- Closes the motor room on top of a painting robot's turning drum.
- Datum: drum axis and top face; x points forward.
- Drum: 175 mm radius at the top. A wall stands at x = 60, another cover at y = -85.
- M6 threads at (-6, 165), (-119, 115), (-165, 0), (-128, -73), (15, -74), (49, 90).
- A gasket, 1.6 mm when squeezed, lies on the face.
- A motor at (-86, 31) rises 57 mm above the face.
- The robot's arm can swing back over the front edge, down to a plane that crosses x = 58 at 50 mm and rises 36° to the rear.
- Inside pressure 0.1 bar, at most 0.2.
- Powder outside; wiped with hydrocarbon cleaner.
- Yearly need: 300.

A cup with a D-like outline and a sloped front suits sand casting at 300 a year. I choose A356, cast on its rim, with 1.3° of draft. Only the rim, the screw holes and their seats are machined, and the outside is painted.

The outline follows the drum at 175 mm and stops at x = 58 and y = -83, clear of both neighbours. The top is 75 mm above the drum face and the roof 6 mm thick, so the motor has 12 mm of air. The front corner is cut by a 36° slope that starts at 46 mm, 4 mm under the arm's lowest position.

Pressure is a small load: 0.02 N/mm² on less than 60,000 mm² is under 1.2 kN, or 200 N a screw. The walls of about 7 mm are there for casting. Each screw sits in a groove in the flank, with its head only 10 mm above the drum face, so short screws do and nothing sticks out.

The part in build123d (millimetres):

```python
"""Turret lid. The origin is on the drum axis, 418 mm below the drum's top face."""

import math
from collections import namedtuple
from functools import cache
from build123d import *

STOCK = 3  # machining stock on castings
DRAFT = math.tan(math.radians(1.3))
GAP = 1.6
EDGE_BREAK = 0.4  # on the cut edges of plates and the rims of milled faces that a hand meets
PITCH = {3: 0.5, 4: 0.7, 5: 0.8, 6: 1, 8: 1.25, 10: 1.5, 12: 1.75, 16: 2}
TAP_DRILL = {3: 2.5, 4: 3.3, 5: 4.2, 6: 5, 8: 6.8, 10: 8.5, 12: 10.2, 16: 14}
CLEARANCE = {3: 3.4, 4: 4.5, 5: 5.5, 6: 6.6, 8: 9, 10: 11, 12: 13.5, 16: 17.5}
SPOT_FACE = {3: 6.5, 4: 8, 5: 10, 6: 11, 8: 15, 10: 18, 12: 32, 16: 33}
Screws = namedtuple("Screws", "face points m length grip button", defaults=(False,))
Seat = namedtuple("Seat", "name floor d depth lead spigot", defaults=(0, 0))
Land = namedtuple("Land", "name floor depth outline fit", defaults=(None, False))
Holes = namedtuple("Holes", "name kind face points d depth fine", defaults=(0,))


def facing_z(z, way=1, x=0, y=0):
    return Plane((x, y, z), (1, 0, 0), (0, 0, way))


def flipped(plane):
    return Plane(plane.origin, plane.x_dir, -plane.z_dir)


def polar(radius, angle):
    return radius * math.cos(math.radians(angle)), radius * math.sin(math.radians(angle))


def mirrored(half):
    """A whole outline or pattern from its right half."""
    return [*half, *((-p[0], *p[1:]) for p in half[::-1] if p[0])]


def rounded(points, plane=Plane.XY):
    """A polygon; a third number on a point is the radius of that corner."""
    with BuildSketch(plane) as sketch:
        Polygon(*[p[:2] for p in points], align=None)
        for x, y, radius in (p for p in points if len(p) == 3):
            fillet(sketch.vertices().sort_by_distance((x, y, 0))[0], radius)
    return sketch.sketch


def oblong(w, h, radius, plane=Plane.XY):
    with BuildSketch(plane) as sketch:
        RectangleRounded(w, h, radius)
    return sketch.sketch


def spun(points, axis=Plane.XY):
    """A body of revolution through (radius, height) points."""
    with BuildPart() as body:
        revolve(rounded(points, Plane(axis.origin, axis.x_dir, -axis.y_dir)).faces(), Axis(axis.origin, axis.z_dir))
    return body.part


def prism(sketch, way):
    with BuildPart() as body:
        extrude(sketch, Vector(way).length, Vector(way).normalized())
    return body.part


def lofted(*sections):
    with BuildPart() as body:
        loft([s.face() for s in sections], ruled=True)
    return body.part


def scallop(floor, point, angle, radius, height):
    """The groove that sinks a screw into a cover's flank; it opens toward the angle."""
    return floor.location * Location((*point, 0), angle) * groove(radius, height)


@cache
def groove(radius, height):
    half = [(0, 0), (radius, 0), (radius + DRAFT * height, height), (0, height)]
    with BuildPart() as body:
        revolve(rounded(half, Plane.YZ).faces(), Axis.Z, 180)
        extrude(rounded(mirrored(half[1:3]), Plane.YZ), 40)
    return body.part


def drilled_back(name, screws, lowest=0, beyond=0):
    """Clearance holes for the screws, drilled from the joint face."""
    return Holes(name, "drill", flipped(screws.face.offset(lowest)), [(x, -y) for x, y in screws.points], CLEARANCE[screws.m], screws.grip - lowest + beyond)


def sunk(name, screws, depth):
    return Holes(name, "spot", screws.face.offset(screws.grip + depth), screws.points, SPOT_FACE[screws.m], depth)


def lead_of(holes):
    return holes.fine or PITCH[holes.d]


def drill_size(holes):
    if holes.kind == "tap":
        return holes.d - holes.fine if holes.fine else TAP_DRILL[holes.d]
    return round(holes.d - 0.2, 1) if holes.kind in ("ream", "gauge") else holes.d


def drill_depth(holes):
    return holes.depth + (2.5 * lead_of(holes) if holes.kind == "tap" else 1.5 if holes.kind == "ream" else 0)


def cutters(cuts):
    """The solids that a list of seats, lands and holes takes away."""
    solids = []
    for cut in cuts:
        if isinstance(cut, Land):
            solids.append(prism(cut.floor * (cut.outline or oblong(2000, 2000, 1)), cut.floor.z_dir * cut.depth))
        elif isinstance(cut, Seat):
            r, s, h, c = cut.d / 2, cut.spigot / 2, cut.depth, cut.lead
            top = [(r, h), (s, h)] if not c else [(r, h), (s - c, h), (s, h - c)] if s else [(r, h - c), (r + c, h), (0, h)]
            solids.append(spun([(s, 0), (r, 0), *top], cut.floor))
        else:
            r, core, deep = cut.d / 2, drill_size(cut) / 2, drill_depth(cut)
            step = [(core, -cut.depth), (core, -deep)] if deep > cut.depth else []
            tip = core * math.tan(math.radians({"spot": 0, "gauge": 31}.get(cut.kind, 20)))
            hole = spun([(0, 1), (r, 1), (r, -cut.depth), *step, (0, -deep - tip)])
            solids += [cut.face.location * Pos(*p) * hole for p in cut.points]
    return solids


def cored(skin, room):
    with BuildPart() as casting:
        add(skin)
        add(room, mode=Mode.SUBTRACT)
    return casting.part


def rim_edges(piece, floor, probe=0.2):
    """The open outer edges of the milled face in a plane, clockwise; an arc stops short of the metal that it runs into."""
    up, rim = floor.z_dir, []
    face = max((f for f in piece.faces().filter_by(floor) if floor.contains(f.center(), 1e-3)), key=lambda f: f.area)
    left = lambda edge, t: edge @ t + (edge % t) * (2 * t - 1) + up.cross(edge % t) * probe
    free_from = lambda edge, end: next(t for t in (abs(end - k / 2 / edge.length) for k in range(int(edge.length))) if not piece.is_inside(left(edge, t) - up))
    edges = face.outer_wire().order_edges()
    for edge in [e.reversed() for e in edges[::-1]] if face.is_inside(left(edges[0], 0.5)) else edges:
        if edge.length > 6 and not piece.is_inside(edge @ 0.5 + up * probe, 0.05):
            is_arc = probe < (edge @ 1 - edge @ 0).length < edge.length - 0.01
            rim.append(Edge.make_three_point_arc(edge @ free_from(edge, 0), edge @ 0.5, edge @ free_from(edge, 1)) if is_arc else edge)
    return rim


def rim_wedge(edge, up, over=0.2):
    """What a chamfer mill takes off an edge."""
    section = Face(Wire.make_polygon([edge @ 0 + up.cross(edge % 0) * u + up * v for u, v in ((-EDGE_BREAK - over, over), (over, over), (over, -EDGE_BREAK - over))]))
    return Solid.sweep(section, edge) if edge.geom_type == GeomType.CIRCLE else Solid.extrude(section, edge @ 1 - edge @ 0)


DRUM_R = 175
DRUM_TOP = 418
LID_FRONT, LID_SIDE, LID_TOP, LID_BEVEL, LID_WALL = 58, -83, 493, 19, 6
LID_SPOTS = [(polar(165, a), a) for a in (92, 136, 180)] + [((-128, LID_SIDE + 10), 240), ((15, LID_SIDE + 9), 270), ((LID_FRONT - 9, 90), 0)]  # place, way out
LID_SCREWS = Screws(facing_z(DRUM_TOP), [p for p, _ in LID_SPOTS], 6, 20, 10)


def lid_plan(z, inset):
    with BuildSketch(facing_z(z)) as plan:
        Circle(DRUM_R - inset)
        with Locations((LID_FRONT - inset - 200, LID_SIDE + inset + 200)):
            Rectangle(400, 400, mode=Mode.INTERSECT)
        fillet(plan.vertices(), 14)
    return plan.sketch


GROOVE_R, GROOVE_WALL = 8, 5  # screw grooves


def cover_casting(skin, room, screws, ways, height, radius=GROOVE_R, wider=0):
    """Skin and room of a cup with a groove for each screw, and a wall behind each groove; a wider groove is no deeper."""
    grooves = [((x + polar(wider, way)[0], y + polar(wider, way)[1]), way) for (x, y), way in zip(screws.points, ways)]
    return (cored(skin, [scallop(screws.face.offset(screws.grip + 1.5), *place, radius + wider, height) for place in grooves]),
            cored(room, [scallop(screws.face.offset(-10), *place, radius + wider + GROOVE_WALL - 1, height + 20) for place in grooves]))


def cover_cuts(screws, gap=GAP):
    return [Land("gasket land", flipped(screws.face.offset(gap)), STOCK + 1), drilled_back("screws", screws, gap, 2), sunk("screw seats", screws, 2)]


RIM = GAP - STOCK  # a cover's rim as cast, above the face that it is screwed to
LID_CUTS = cover_cuts(LID_SCREWS)
LID_SLOPE = Plane((LID_FRONT, 0, 464), (0, 1, 0), (-polar(1, 54)[0], 0, -polar(1, 54)[1]))  # 4 mm under the robot's arm at its lowest


def lid_casting():
    low, eaves = DRUM_TOP + RIM, LID_TOP - LID_BEVEL
    lean = DRAFT * (eaves - low)
    skin = lofted(lid_plan(low, 0), lid_plan(eaves, lean), lid_plan(LID_TOP, LID_BEVEL - 4))
    room = lofted(lid_plan(low - 1, LID_WALL + 1), lid_plan(eaves - 3, LID_WALL + 3), lid_plan(LID_TOP - LID_WALL, LID_BEVEL + 1))
    return cover_casting(split(skin, LID_SLOPE), split(room, LID_SLOPE.offset(LID_WALL)), LID_SCREWS, [way for _, way in LID_SPOTS], 80)


blank = cored(*lid_casting())
cuts = LID_CUTS
rims = ()

with BuildPart() as piece:
    add(blank)
    add(cutters(cuts), mode=Mode.SUBTRACT)
    for cut in cuts:
        if cut.name in rims:
            add([rim_wedge(edge, cut.floor.z_dir) for edge in rim_edges(piece.solid(), cut.floor)], mode=Mode.SUBTRACT)

result = piece.part
```
